- Holds the two plain bushes of a suspension pivot in a rover's arm; 40 a year.
- Arm: plastic plate 10 mm thick with a 16.1 mm bore. Datum: its inner face. Three M3 screws come through from the outer face on a 28 mm circle.
- Bushes: 8 mm bore, 10 mm outside, 10 long with a 15 x 1 mm flange, pressed into H7 seats.
- The flanges run between two faces, 15.15 mm inside the datum and 11.15 mm outside it, with 0.3 mm of end float in all.
- Loads across the pivot: 500 N, 17 mm outside the datum, from a levelling rod; or about 1,030 N, 5 mm outside it, when the arm meets its stop.
- A stop pin passes 26 mm from the axis; stay within 20 mm.
- Dust and mud, no lubrication.

The running faces are 26.3 mm apart. Take off two bush flanges and the float, and the housing is 24 mm long: 14 inside the plate and 10 through it. That length is worth having. The bushes' centres lie 16 mm apart, so the rod puts 500 × 27/16 = 840 N on the outer one, and the stop 1,030 × 15/16 = 970 N. Bushes in the plate alone would have almost no spread to resist tilting.

The barrel is 16 mm across, leaving 3 mm of wall round the reamed 10 mm bore. One bore runs right through, so both seats are in line.

A flange 34.5 mm across and 4 thick lies on the plate's inner face and carries the three M3 threads. It stays clear of the stop pin. The piece is turned from 6061 and anodised against mud, with the bush seat masked to keep its fit.

The model, in CadQuery:

```python
"""Bearing housing."""

import cadquery as cq

PLATE = 10
LEAD_IN = 0.5
BUSH_D = 10
HOUSING_D = 16
HOUSING_IN = 14
HOUSING_FLANGE_D, HOUSING_FLANGE_T, HOUSING_PCD = 34.5, 4, 28

flange = cq.Workplane("XY").circle(HOUSING_FLANGE_D / 2).extrude(-HOUSING_FLANGE_T)

housing = (
    cq.Workplane("XY", origin=(0, 0, -HOUSING_IN))
    .circle(HOUSING_D / 2)
    .extrude(HOUSING_IN + PLATE)
    .union(flange)
    .faces(">Z")
    .workplane(origin=(0, 0, PLATE))
    .hole(BUSH_D)
    .faces("<Z or >Z")
    .edges()
    .chamfer(LEAD_IN)
)

housing = (
    housing.copyWorkplane(cq.Workplane("XY"))
    .polarArray(HOUSING_PCD / 2, 90, 360, 3)
    .hole(3, HOUSING_FLANGE_T)  # M3
)

result = housing
```
